- Pivot on which one folding rotor blade swings, between two clamp plates.
- Upper plate: 9 mm thick, bore 14.05 mm, with a recess 21.4 mm wide and 2 mm deep on top.
- Between the plates: 20 mm, filled by an 18 mm nylon blade root with a 14.2 mm bore and a 1 mm wear washer on each side.
- Lower plate: 9 mm thick, bore 14.05 mm. Below it 22 mm are free above the motor's cover.
- The plates bear on a rigid block between them, but it ends 28 mm short of the pin's axis. Clamped hard, they would bend and pinch the blade root, so the pin may only hold them lightly.
- Pull of the blade at top speed, 2,500 rpm: 9.4 kN across the pin.
- A dealer changes blades with hand tools, reaching it from above and below.
- Fertiliser and water. 240,000 a year.

The bores set a 14 mm shank, and I check that it is enough. The plates support it about 25 mm apart, so 9.4 kN spread over the blade root bends it with some 38 N·m, or 142 MPa. Even soft 304 yields above 200 MPa, and it needs no plating against fertiliser.

Turning would waste much of the bar at 240,000 a year. The pin is headed from wire, its tip extruded down and an M10 thread rolled on.

The head is 21 mm wide and 2.5 mm high, and sits in the upper plate's recess. A 6 mm hexagon socket, 4.5 mm deep, holds the pin while its nut is tightened. The full shank ends 30.5 mm below the head, 3.5 mm inside the lower plate. There it bears with 4.7 kN / (14 × 3.5) = 96 MPa. From there it tapers to the thread. A washer has to bridge the bore under the lock nut. The nut is tightened only until the play is gone and the blade still swings by hand; its locking ring keeps it there. The pin is 52 mm long, which leaves thread showing past the nut and stays inside the free space.

CAD program (OpenSCAD, mm):

```openscad
// Blade pin.

$fn = 96;
eps = 0.01;

PITCH = 1.5;  // M10
BLADE_PIN_D = 14;
EYE_T = 18;
JAW_T = 9;

JAW_IN = EYE_T / 2 + 1;  // a wear washer lies on each face of the blade's root
PIN_HEAD = [21, 2.5];
PIN_KEY = 6;  // the key holds the pin against its lock nut
PIN_KEY_FLOOR = -2;
PIN_GRIP = 2 * (JAW_IN + JAW_T) - 4;
PIN_L = 52;
THREAD_D = 10;

module hexagon(flats) {
    circle(r = flats / sqrt(3), $fn = 6);
}

// Half section as (radius, z), with a relief of tip_d between thread and shank.
module pin_profile(tip_d) {
    polygon([
        [0, -PIN_L],
        [THREAD_D / 2 - 1, -PIN_L],
        [THREAD_D / 2, 1 - PIN_L],
        [THREAD_D / 2, -PIN_GRIP],
        [tip_d / 2, -PIN_GRIP],
        [tip_d / 2, 1.5 - PIN_GRIP],
        [BLADE_PIN_D / 2, 3.5 - PIN_GRIP],
        [BLADE_PIN_D / 2, 0],
        [PIN_HEAD[0] / 2, 0],
        [PIN_HEAD[0] / 2, PIN_HEAD[1]],
        [0, PIN_HEAD[1]]
    ]);
}

module pin() {
    difference() {
        rotate_extrude() pin_profile(THREAD_D - 0.65 * PITCH);
        translate([0, 0, PIN_KEY_FLOOR])
            linear_extrude(PIN_HEAD[1] - PIN_KEY_FLOOR + eps) hexagon(PIN_KEY);
    }
}

pin();
```
